A four-wheeled robot keeps its wheels down by letting its two rear castors rock together. You have the cross beam that joins them.

Measure from the pivot axis, which runs fore and aft. The pivot block's underside is 11 below it, 70 wide, with four M6 threads at ±24 across and ±20 along. The castor pads' top faces are 21 below, centred 160 to each side; each pad brings two M6 screws from underneath, 22 either side of its centre. Two hanging cheeks leave 67 fore and aft. The beam swings 5 degrees each way, where its top meets rubber buffers 135 out. Fixed brackets 10 above the pivot begin 150 out and mustn't be touched.

Each castor can push up with 300 N over a bump, its wheel standing up to 38 off the pad's centre in any direction. Pavement use, rain included; five a year.

Block and pads leave exactly 10 mm of height, so the question is whether a plain 10 mm bar is strong enough.

The worst section is at the block's screws, 24 from the middle, with the wheel swung outward: 300 N x 174 mm = 52 N m. A bar 60 wide, less two 6.6 holes, has a section modulus of 780 mm³, which gives 67 MPa. 6061-T6 bears several times that, so there is no need for ribs or a tube. The tip yields by about a millimetre.

Sawn stock flat, 60 x 10, then needs only drilling and tapping in a jig, and anodising against rain. The 60 width leaves 3.5 to each cheek.

At 390 long, the beam ends 13 beyond the outermost pad screws. Tilted by 5 degrees, its end rises to 6 above the pivot, 4 below the brackets. The pad screws thread into the beam, so no nuts stand on top where the buffers meet it.

The part in FreeCAD (millimetres):

```python
"""Rocker beam."""

import FreeCAD as App
import Part
from FreeCAD import Vector

CLEAR = {3: 3.4, 4: 4.5, 5: 5.5, 6: 6.6, 8: 9}  # ISO 273 clearance holes
ROCKER_Z = 186
CASTOR_X = 160
CASTOR_H = 155
PAD_T, PAD_SCREW = 10, 22
BEAM = (390, 60, 10)  # stock flat
BEAM_FOOT = CASTOR_H + PAD_T - ROCKER_Z
BLOCK_SCREWS = (48, 40)


def grid(pitch, at=(0, 0)):
    return [(at[0] + i * pitch[0] / 2, at[1] + j * pitch[1] / 2) for i in (1, -1) for j in (1, -1)]


PAD_SCREW_XS = [s * CASTOR_X + h * PAD_SCREW for s in (1, -1) for h in (1, -1)]

beam = Part.makeBox(*BEAM, Vector(-BEAM[0] / 2, -BEAM[1] / 2, BEAM_FOOT))
for diameter, places in ((CLEAR[6], grid(BLOCK_SCREWS)), (6, [(x, 0) for x in PAD_SCREW_XS])):
    for x, y in places:
        beam = beam.cut(Part.makeCylinder(diameter / 2, BEAM[2] + 2, Vector(x, y, BEAM_FOOT - 1)))

result = beam
Part.show(result)
```
